Every wheel of a small robot is built round this ring, four to a robot and 800 a year. A solid rubber tyre with a 95.5 mm bore is stretched over it and sits between the flanges of two covers, 102 mm across and 38 mm apart; at each end a cover enters the bore with a 79.95 mm spigot and an O-ring, and is held by six M3 screws on an 89 mm circle, the first at the same angle at both ends. In half of the wheels a steel magnet ring, 79.95 mm across and 28 long, is bonded into the middle of the bore; it passes on 10 N m at most and may warm up by 60 K.

The bonded magnet ring settles the material. Aluminium would grow 11 × 10⁻⁶ × 80 × 60 = 0.05 mm more than the steel ring when warm, as much as the whole clearance that the glue fills. Mild steel grows with it, so I use S235 for all the wheels and keep one part.

It is a plain ring, turned from tube: 98 mm outside, 80 bore, 38 wide. The knurled outside stretches the tyre by 2.5 mm, which holds it. The straight bore takes magnet ring, spigots and O-rings alike, and chamfers of 0.8 mm lead the O-rings in.

The wall is 9 mm thick. The screw circle runs through its middle and leaves 3 mm of steel on each side of an M3 thread. The threads are blind and 7 mm deep.

The part in CadQuery (millimetres):

```python
"""Rim."""

import math
import cadquery as cq


def sin(degrees):
    return math.sin(math.radians(degrees))


def cos(degrees):
    return math.cos(math.radians(degrees))


RIM_D, RIM_BORE, RIM_W = 98, 80, 38  # knurled under the tyre
COVER_SCREWS, COVER_PCD, COVER_THREAD = 6, 89, 7


def tapped(d, depth, pitch=None):
    """A blind hole: the thread at its major diameter, then the tap drill and its point."""
    pitch = pitch or PITCH[d]
    core, bottom = (d - pitch) / 2, depth + 3 * pitch
    return (
        cq.Workplane("XZ")
        .polyline([(0, 0), (d / 2, 0), (d / 2, depth), (core, depth), (core, bottom), (0, bottom + 0.6 * core)])
        .close()
        .revolve(360, (0, 0, 0), (0, 1, 0))
    )


PITCH = {3: 0.5, 4: 0.7, 5: 0.8, 6: 1, 8: 1.25}
COVER_HOLES = [(COVER_PCD / 2 * cos(k * 360 / COVER_SCREWS), COVER_PCD / 2 * sin(k * 360 / COVER_SCREWS)) for k in range(COVER_SCREWS)]
RIM_EDGE = 0.8

rim = (
    cq.Workplane("XY")
    .circle(RIM_D / 2)
    .circle(RIM_BORE / 2)
    .extrude(RIM_W / 2, both=True)
    .edges("%CIRCLE")
    .chamfer(RIM_EDGE)
)
for x, y in COVER_HOLES:
    hole = tapped(3, COVER_THREAD).translate((x, y, -RIM_W / 2))
    rim = rim.cut(hole).cut(hole.mirror("XY"))

result = rim
```
